- This cross rail ties an easel's two skids together and carries the hinges on which the loaded frame leans.
- The skids' inner faces are 514 mm apart. Each has a round-ended mortise 78.4 x 12.4, 11 deep, centred 40 mm behind the datum (the frame's front face) and 13 below the skid's top. The rail's top lies flush with the skids.
- An M6 bolt comes through each mortise's centre and reaches 28 mm past the skid's inner face. Barrel nuts are 10 across and 12 long; the bolt should pass their axis by 8.
- Two hinge leaves, 50 long and 2 thick, lie on top at 200 each side of the middle, from 51 to 71 behind datum. Their 3.5 x 20 screws stand 63 behind datum, 15 each side of the leaf's middle.
- Load: 165 N down, shared by the hinges.
- Indoors, 35 to 65% humidity; 300 needed yearly.

The hinge leaves reach 71 mm behind the datum and the mortises are centred at 40, so a rail 80 wide carries the leaves fully, with 9 mm to spare. It is mahogany, 22 thick. Each hinge brings 83 N at 57 mm from a skid: 4.7 N m, or 0.7 N/mm² in the full section.

The ends have stub tenons 66 x 12 and 10 long. They stop 1 mm short of the mortise floor, so the shoulders close first. They lie 2 mm below the rail's middle, in line with the mortises.

The barrel nuts sit 20 mm inside the shoulders, in 10.2 holes drilled from below, so the top stays clean. The bolt holes run 5 mm past the bolts' tips. Four pilot holes for the hinge screws are 19 deep and stop inside the wood.

Sawing, routing and a drilling jig make it. The long edges have a 3 mm radius.

The model, in CadQuery:

```python
"""Front rail. The origin is its middle, 40 mm behind the datum and 11 below the skids' top; +Y points to the back."""

import cadquery as cq

SIDES = -1, 1
EASE = 3  # radius on the timber's edges
M6_CLEAR = 6.6
BASE_BOLT_L = 80
BARREL_L = 12
BARREL_HOLE = 10.2
BARREL_TO_TIP = 8  # how far a bolt passes its nut's axis
TIP_ROOM = 5  # holes run on past the bolts
HINGE_SCREW = (3.5, 20)
PILOT = 0.7  # of a wood screw's diameter
TENON_L = 10
TENON_T = 12
TENON_SHOULDER = 7
SPAN = 514  # between the skids, and between the uprights
SKID_W = 52
SKID_EASE = 4
RAIL_T = 22
FRONT_RAIL_W = 80  # reaches behind the frame to carry the hinges
BASE_TENON_Z = -SKID_EASE / 2  # off the rail's middle, so that both shoulders bear alike on the skid's flat
FRAME_D = 48
HINGE_X = 200
LEAF_T = 2
KNUCKLE_R = 3
LEAF_HOLE_X = 15
LEAF_HOLE_OUT = 12
HINGE_Y = FRAME_D + KNUCKLE_R
HINGE_SCREW_X = [side * HINGE_X + end * LEAF_HOLE_X for side in SIDES for end in SIDES]


def pilot_hole(screw, grip):
    """For a wood screw that comes through `grip` of another piece."""
    return round(PILOT * screw[0], 1), screw[1] - grip + 1


def rail_nut_x(bolt_l, grip):
    return SPAN / 2 + grip - bolt_l + BARREL_TO_TIP


BASE_NUT_X = rail_nut_x(BASE_BOLT_L, SKID_W)


def rail_holes(nut_x, tenon_z):
    depth = SPAN / 2 + TENON_L - nut_x + BARREL_TO_TIP + TIP_ROOM
    holes = cq.Workplane("XY")
    for end in SIDES:
        holes = holes.union(
            cq.Workplane("YZ", origin=(end * (SPAN / 2 + TENON_L), 0, tenon_z))
            .circle(M6_CLEAR / 2)
            .extrude(-end * depth)
        )
    return holes


def barrel_holes(nut_x, tenon_z):
    return (
        cq.Workplane("XY", origin=(0, 0, -RAIL_T / 2))
        .pushPoints([(end * nut_x, 0) for end in SIDES])
        .circle(BARREL_HOLE / 2)
        .extrude((RAIL_T + BARREL_L) / 2 + tenon_z)
    )


def make_rail(width, nut_x, tenon_z):
    """A tenoned rail lying flat, with the barrel nuts' holes underneath."""
    tenons = cq.Workplane("XY", origin=(0, 0, tenon_z)).box(
        SPAN + 2 * TENON_L, width - 2 * TENON_SHOULDER, TENON_T
    )
    return (
        cq.Workplane("XY")
        .box(SPAN, width, RAIL_T)
        .edges("|X")
        .fillet(EASE)
        .union(tenons)
        .cut(rail_holes(nut_x, tenon_z))
        .cut(barrel_holes(nut_x, tenon_z))
    )


PILOT_D, PILOT_DEPTH = pilot_hole(HINGE_SCREW, LEAF_T)

front_rail_holes = (
    cq.Workplane("XY", origin=(0, 0, RAIL_T / 2))
    .pushPoints([(x, HINGE_Y + LEAF_HOLE_OUT - FRONT_RAIL_W / 2) for x in HINGE_SCREW_X])
    .circle(PILOT_D / 2)
    .extrude(-PILOT_DEPTH)
)

result = make_rail(FRONT_RAIL_W, BASE_NUT_X, BASE_TENON_Z).cut(front_rail_holes)
```
